- This link joins a robot's upper arm to its rolling forearm and houses the roll drive.
- Datum: crossing of elbow axis (y, toward the upper arm) and roll axis (x, forward).
- Upper-arm reducer: ring 112 mm across, face at y = 76, twelve M5 threads on a 78 mm circle, 5 mm dowel hole at x = 39. Its screws go in from inside the elbow. A collar, 153 mm across, reaches in to y = 84; a seal lip round it, 163 mm across, runs at y = 103.
- Roll reducer: case and oil seal 110 mm across, from x = 82 back to x = 54; eight M4 screws on a 102 mm circle. A 135 mm seal ring turns in front of it.
- Gear case: seats at x = 47, spigot 69.88 mm, four M4 at 41 mm radius, ±60 and ±135 degrees from −y.
- Rear cap, on a 1 mm gasket against x = −88: 172 mm across, four M4 at 75 mm radius.
- Earth lug: on bare metal at x = 47, one M4 at y = 0, z = 51.
- The robot, at most 75 kg, is lifted here by an M8 eyebolt from below, at (68, 35), with the elbow turned over so that the eye points up.
- Peak torque 233 N m about y. Cleanroom. 200 yearly.

Two crossed bores and a closed drive room call for a cored sand casting; A356 keeps it light at the end of the upper arm. The barrel is 172 mm across with 7 mm walls. The rear mouth is 134 mm wide, so the roll motor and its gear case go in from behind.

The elbow screws are the awkward ones: their heads face the far wall. Twelve M8 threaded holes in that wall line up with them. A straight key passes through, and plugs close the holes afterwards. The wall is thicker there to hold the threads. Twelve M5 screws at 8 kN grip with 12 × 8,000 × 0.15 × 0.039 = 560 N m, against 233.

The roll reducer's pocket has a 7 mm floor. It is faced behind over 116 mm, so the gear case lies square to the reducer. The eyebolt gets a flat seat and a thread 15 mm deep. A pad beside the elbow joint is its zero reference. Its draft slopes the cast front back by 1.2 degrees both ways from the middle, 0.9 mm at each end, and a straightedge would rock on that. So the pad is cast 2.5 mm higher, which leaves 1.6 mm to take off at the ends, and milled flat at x = 86. The cutter passes round the nose, 80 mm from the roll axis.

The model, in FreeCAD:

```python
"""Elbow."""

import FreeCAD as App
import Part
from FreeCAD import Vector
from math import cos, radians, sin, sqrt, tan

PITCH = {2: 0.4, 2.5: 0.45, 3: 0.5, 4: 0.7, 5: 0.8, 6: 1.0, 8: 1.25, 10: 1.5, 12: 1.75}
CLEAR = {2: 2.4, 2.5: 2.9, 3: 3.4, 4: 4.5, 5: 5.5, 6: 6.6, 8: 9, 10: 11, 12: 13.5}
CAP_HEAD = {2: (3.8, 1.5), 2.5: (4.5, 2), 3: (5.5, 2.5), 4: (7, 3), 5: (8.5, 4), 6: (10, 5), 8: (13, 6), 10: (16, 8)}  # ISO 4762: head, key
SHOULDER_SCREW = {3: (4, 7, 1.5, 4), 4: (5, 9, 2, 5)}  # low head: shoulder, head, its height, length of thread
MARK_D, MARK_DEPTH = 3, 1.5  # a pair of these lines up across a joint at its zero
LEAD_IN = 0.5
DRAFT = 1.2
LIP = 0.4
CENTRE = [(0, 0)]


class Cut:
    """Equal round features under a face whose normal points out of the metal.
    kind: drill, sink (flat counterbore), ream, tap, seat (bored, with a lead-in) or back (faced from behind)."""

    def __init__(self, kind, face, spots, d, depth, through=False):
        self.kind = kind
        self.face = face
        self.spots = spots
        self.d = d
        self.depth = depth
        self.through = through


def plane(origin, x_dir, z_dir):
    return App.Placement(origin, App.Rotation(x_dir, z_dir.cross(x_dir), z_dir, "ZXY"))


def facing(way, x=0.0, y=0.0, z=0.0):
    """The plane through a point that looks along an axis."""
    normal = Vector(*((way[1] == a) * (1 if way[0] == "+" else -1) for a in "XYZ"))
    return plane(Vector(x, y, z), Vector(0, 1, 0) if way[1] == "X" else Vector(1, 0, 0), normal)


def offset(face, distance):
    """The plane moved along its normal."""
    return face * App.Placement(Vector(0, 0, distance), App.Rotation())


def flipped(face):
    """The plane seen from behind, with the same x direction."""
    return face * App.Placement(Vector(0, 0, 0), App.Rotation(Vector(1, 0, 0), 180))


def polar(r, angle):
    return r * cos(radians(angle)), r * sin(radians(angle))


def circle_of(count, d):
    """Points on a pitch circle, half a step off the x axis."""
    return [polar(d / 2, 180 / count + k * 360 / count) for k in range(count)]


def zero_mark(face):
    return Cut("drill", offset(face, 1), CENTRE, MARK_D, MARK_DEPTH + 1)


def cover_taps(face, spots, screw):
    """Blind, so that no hole passes the gasket by."""
    return Cut("tap", face, spots, screw, SHOULDER_SCREW[screw][3] + 2 * PITCH[screw])


class Reducer:
    """A greased strain-wave unit with its cross-roller bearing. z runs from the output face toward the input."""

    def __init__(self, case_d, length, case_pcd, case_count, case_screw, out_d, out_pcd, out_screw, out_wall, out_bore,
                 dowel, mouth, wall, wall_bore, out_count):
        self.case_d = case_d
        self.length = length
        self.case_pcd = case_pcd
        self.case_count = case_count
        self.case_screw = case_screw
        self.out_d = out_d
        self.out_pcd = out_pcd
        self.out_screw = out_screw
        self.out_wall = out_wall  # what the driven link has under the screw heads
        self.out_bore = out_bore
        self.dowel = dowel
        self.mouth = mouth  # where the pocket and its oil seal begin
        self.wall = wall  # the floor of the pocket
        self.wall_bore = wall_bore
        self.out_count = out_count


SIZE_40 = Reducer(170, 36, 158, 12, (6, 20), 140, 100, (6, 20), 12, 80, (5, 12), 8, 9, 96, 12)
SIZE_32 = Reducer(142, 36, 132, 12, (5, 20), 112, 78, (5, 16), 9, 66, (5, 12), 8, 9, 96, 12)
SIZE_25 = Reducer(110, 32, 102, 8, (4, 16), 85, 68, (4, 12), 6, 44, (4, 10), 4, 7, 70, 8)


def output_screws(unit):
    return circle_of(unit.out_count, unit.out_pcd)


def pocket(at, unit, faced):
    """The pocket that carries a reducer's case and oil seal. Its floor is faced behind, to a diameter."""
    floor = flipped(offset(at, unit.length))
    return [
        Cut("seat", flipped(offset(at, unit.mouth)), CENTRE, unit.case_d, unit.length - unit.mouth),
        Cut("seat", floor, CENTRE, unit.wall_bore, unit.wall + SPOT_FACE, True),
        Cut("back", offset(floor, -unit.wall), CENTRE, faced, SPOT_FACE),
        Cut("tap", floor, circle_of(unit.case_count, unit.case_pcd), unit.case_screw[0], unit.wall, True),
    ]


def output_seat(at, unit, depth):
    """Pilot, cable bore, screw holes and dowel hole of the link that a reducer drives."""
    return [
        Cut("seat", offset(at, depth), CENTRE, unit.out_d, depth),
        Cut("seat", at, CENTRE, unit.out_bore, unit.out_wall + SPOT_FACE, True),
        Cut("back", offset(at, -unit.out_wall), CENTRE, unit.out_pcd + CAP_HEAD[unit.out_screw[0]][0] + 1, SPOT_FACE),
        Cut("drill", at, output_screws(unit), CLEAR[unit.out_screw[0]], unit.out_wall, True),
        Cut("ream", at, [(unit.out_pcd / 2, 0)], unit.dowel[0], unit.out_wall, True),
    ]


SPOT_FACE = 2
SIDE_FACE = 76
J4_FACE = 86
J3_IN_ELBOW = facing("+Y", y=SIDE_FACE)
J4_AT = facing("-X", J4_FACE)
V_RINGS = {1: (152, 174, 14, LIP), 2: (182, 193, 8, 1.2), 3: (153, 163, 8, 1.2), 4: (124, 135, 11, LIP), 5: (100, 110, 7, LIP), 6: (70, 82, 6, LIP)}
GEAR_CASE_SCREWS = [polar(41, a) for a in (60, 135, 225, 300)]
J4_WALL = J4_FACE - SIZE_25.length - SIZE_25.wall
GEAR_CASE_AT = plane(Vector(J4_WALL, 0, 0), Vector(0, -1, 0), Vector(-1, 0, 0))
SKIRT_FACE, COLLAR_GAP = 103, 2
RECESS_FLOOR = SIDE_FACE + SIZE_40.mouth - COLLAR_GAP
ELBOW_R, ELBOW_REAR, ELBOW_STEP, ELBOW_FRONT, ELBOW_NOSE_R, ELBOW_BOSS_R = 86, -88, 46, 96, 76, 84
ELBOW_PAD = (86, 42, 64)  # front, half height and start of the reference pad beside J3
PAD_STOCK, PAD_MILLED = 2.5, (160, 224)  # cast onto the pad's drafted front and milled off flat; bore and outside of the cutter's sweep round the nose
ELBOW_WALL, ELBOW_MOUTH_R, ELBOW_RIM = 7, 67, 12
ELBOW_FAR_WALL = -70
ELBOW_ACCESS = [facing("-Y", x, -int(sqrt(ELBOW_R**2 - (abs(z) + 3) ** 2)), z) for x, z in output_screws(SIZE_32)]
ELBOW_EARTH = facing("-X", J4_WALL, 0, SIZE_25.case_pcd / 2)
EYE_SEAT, EYE_SEAT_D, EYE_THREAD = facing("-Z", 68, 35, -69), 36, 15
CAP_SCREW_R = 75
CAP_SCREWS = circle_of(4, 2 * CAP_SCREW_R)
ELBOW_CUTS = [
    Cut("seat", facing("+Y", y=SKIRT_FACE), CENTRE, V_RINGS[3][0] + 2 * COLLAR_GAP, SKIRT_FACE - RECESS_FLOOR),
    *output_seat(J3_IN_ELBOW, SIZE_32, RECESS_FLOOR - SIDE_FACE),
    Cut("seat", facing("+X", ELBOW_FRONT), CENTRE, V_RINGS[4][1] + 3, ELBOW_FRONT - J4_FACE + SIZE_25.mouth),
    *pocket(J4_AT, SIZE_25, faced=116),
    Cut("tap", flipped(offset(GEAR_CASE_AT, -SIZE_25.wall)), GEAR_CASE_SCREWS, 4, SIZE_25.wall, True),
    Cut("tap", flipped(offset(ELBOW_EARTH, -SIZE_25.wall)), CENTRE, 4, SIZE_25.wall, True),
    cover_taps(facing("-X", ELBOW_REAR), CAP_SCREWS, 4),
    *[Cut("sink", offset(face, 3 * SPOT_FACE), CENTRE, CLEAR[8], 3 * SPOT_FACE) for face in ELBOW_ACCESS],
    *[Cut("tap", face, CENTRE, 8, ELBOW_FAR_WALL - face.Base.y + 3, True) for face in ELBOW_ACCESS],
    Cut("sink", offset(EYE_SEAT, ELBOW_R + EYE_SEAT.Base.z), CENTRE, EYE_SEAT_D, ELBOW_R + EYE_SEAT.Base.z),
    Cut("tap", EYE_SEAT, CENTRE, 8, EYE_THREAD),
    zero_mark(facing("-Y", ELBOW_FRONT - 4, -ELBOW_NOSE_R - 1)),
]


def outline(points):
    """A closed wire in XY through points of (x, y) or (x, y, corner radius)."""
    corners = []
    for i, (x, y, *corner) in enumerate(points):
        p = Vector(x, y, 0)
        if not corner:
            corners.append([p])
            continue
        radius = corner[0]
        before = (Vector(*points[i - 1][:2], 0) - p).normalize()
        after = (Vector(*points[(i + 1) % len(points)][:2], 0) - p).normalize()
        half = before.getAngle(after) / 2
        inward = (before + after).normalize()
        reach = radius / tan(half)
        corners.append([p + before * reach, p + inward * (radius / sin(half) - radius), p + after * reach])
    edges = []
    for corner, following in zip(corners, corners[1:] + corners[:1]):
        if len(corner) == 3:
            edges.append(Part.Arc(*corner).toShape())
        edges.append(Part.LineSegment(corner[-1], following[0]).toShape())
    return Part.Wire(edges)


def turned(points):
    """Revolves a half section of (radius, height) or (radius, height, corner radius) about Z."""
    half = outline(points).rotated(Vector(0, 0, 0), Vector(1, 0, 0), 90)
    return Part.Face(half).revolve(Vector(0, 0, 0), Vector(0, 0, 1), 360)


def pilot_drill(cut):
    """The drill that goes before a tap or reamer, and how much deeper it goes in a blind hole."""
    return (round(cut.d - PITCH[cut.d] + 0.01, 1), 3.5 * PITCH[cut.d]) if cut.kind == "tap" else (cut.d - 0.2, 1)


def cutter(cut):
    """What one hole or seat takes away, under z = 0."""
    r, depth = cut.d / 2, cut.depth
    points = [(0, 0), (r + LEAD_IN, 0), (r, -LEAD_IN)] if cut.kind == "seat" else [(0, 0), (r, 0)]
    points.append((r, -depth))
    if cut.kind in ("tap", "ream") and not cut.through:
        d, more = pilot_drill(cut)
        points += [(d / 2, -depth), (d / 2, -depth - more)]
        depth += more
    if cut.kind in ("tap", "ream", "drill") and not cut.through:
        depth += points[-1][0] * tan(radians(20))
    return turned([*points, (0, -depth)])


def machine(shape, cuts):
    for cut in cuts:
        tool = cutter(cut)
        places = [cut.face * App.Placement(Vector(x, y, 0), App.Rotation()) for x, y in cut.spots]
        shape = shape.cut([tool.transformed(place.toMatrix()) for place in places])
    return shape.removeSplitter()


def pad_section(z):
    """The reference pad's drafted outline at a height."""
    front, half, start = ELBOW_PAD
    inset = abs(z) * tan(radians(DRAFT))
    x0, x1 = front + PAD_STOCK - 44 + inset, front + PAD_STOCK - inset
    y0, y1 = start + inset, SKIRT_FACE - 1 - inset
    corner = 3 - inset
    wire = outline([(x0, y0, corner), (x1, y0, corner), (x1, y1, corner), (x0, y1, corner)])
    return wire.translated(Vector(0, 0, z))


def elbow_skin():
    half = ELBOW_PAD[1]
    body = turned([(0, ELBOW_REAR), (ELBOW_R, ELBOW_REAR), (ELBOW_R, ELBOW_STEP, 2), (ELBOW_R - 3, ELBOW_STEP + 2), (ELBOW_R - 3, ELBOW_FRONT - 24, 40), (ELBOW_NOSE_R, ELBOW_FRONT), (0, ELBOW_FRONT)])
    body = body.transformed(facing("+X").toMatrix())
    boss = Part.makeCylinder(ELBOW_BOSS_R, SKIRT_FACE - 1, Vector(0, 1, 0), Vector(0, 1, 0))
    pad = Part.makeLoft([pad_section(-half), pad_section(0), pad_section(half)], True, True)
    return body.fuse(boss).fuse(pad).removeSplitter()


def elbow_room():
    r, front = ELBOW_R - ELBOW_WALL, J4_WALL - SPOT_FACE
    room = turned([(0, ELBOW_REAR), (ELBOW_MOUTH_R, ELBOW_REAR), (ELBOW_MOUTH_R, ELBOW_REAR + ELBOW_RIM, 3), (r, ELBOW_REAR + ELBOW_RIM + 10, 5), (r, front, 14), (0, front)])
    room = room.transformed(facing("+X").toMatrix())
    near_wall = SIDE_FACE - SIZE_32.out_wall - SPOT_FACE
    return room.common(Part.makeBox(200, near_wall - ELBOW_FAR_WALL, 200, Vector(-100, ELBOW_FAR_WALL, -100)))


part = elbow_skin().cut(elbow_room())
bore, outside = (
    Part.makeCylinder(d / 2, PAD_STOCK + 1, Vector(ELBOW_PAD[0], 0, 0), Vector(1, 0, 0)) for d in PAD_MILLED
)
part = part.cut(outside.cut(bore))

result = machine(part, ELBOW_CUTS)
Part.show(result)
```
